A lathe accessory is held down by one M10 bolt that pulls a plate up against the undersides of the bed's two ways. Design that plate, taking the bolt's axis and the ways' undersides as datum.

- The gap between the ways is 35 to 36 mm, centred on the bolt. The ways are 9 to 16 mm thick, and nothing may touch the accessory above them.
- The plate goes in from below.
- The bolt's hexagon head is 16 mm across flats and 6.4 mm high. It must not turn while the nut is tightened from above, and neither may the plate swing out from under the ways.
- To reach its nut on the thickest ways, the head must bear no more than 1.4 mm below the undersides.
- Bolt pull: 7.5 kN.
- Cutting oil and chips. 2,000 a year.

The plate needs steps under the ways, a tongue between them and a trap for the bolt's head. All of these are straight, so C45 flat bar is sawn to 48 mm and milled from two sides.

At 50 mm wide, it overlaps each way by 7 mm when centred and by 5.5 mm when pushed fully aside. The tongue is 33 mm wide, so it enters the narrowest gap and lets the plate turn less than 4° in the widest. It stands 8 mm high, 1 mm below the top of the thinnest way.

The head sits in a channel 16.4 mm wide and 5 mm deep. The steps are 6 mm thick, so the head bears 1 mm below the ways, within the bolt's reach.

The weakest section is across the 11 mm bolt hole, where 37 x 9 mm of steel remains. Half the pull at 21.5 mm gives about 160 MPa, which C45 carries without hardening. Blackening and oil protect it.

The model, in build123d:

```python
"""Clamp plate. Origin on the bolt's axis, in the plate's underside: the ways' undersides are at Z = 6, and the ways run along X."""

from build123d import *

VEE_X, VEE_W = 24.5, 13  # for the bed's 90 degree V-way, which has no standard: check it on the lathe
BED_GAP = 2 * VEE_X - VEE_W  # between the ways, at the most
BOLT_HOLE = 11
PLATE_L, PLATE_W, PLATE_T = 48, 50, 14
TONGUE_PLAY = 1.5  # a side
TONGUE_W, TONGUE_H = BED_GAP - 2 * TONGUE_PLAY, 8
TRAP_W, TRAP_DEPTH = 16.4, 5  # channel that keeps the bolt's head from turning
ON_BASE = (Align.CENTER, Align.CENTER, Align.MIN)

with BuildPart() as plate:
    with BuildSketch(Plane.YZ):
        Rectangle(PLATE_W, PLATE_T - TONGUE_H, align=ON_BASE[1:])
        Rectangle(TONGUE_W, PLATE_T, align=ON_BASE[1:])
        Rectangle(TRAP_W, TRAP_DEPTH, align=ON_BASE[1:], mode=Mode.SUBTRACT)
    extrude(amount=PLATE_L / 2, both=True)
    Hole(BOLT_HOLE / 2)

result = plate.part
```
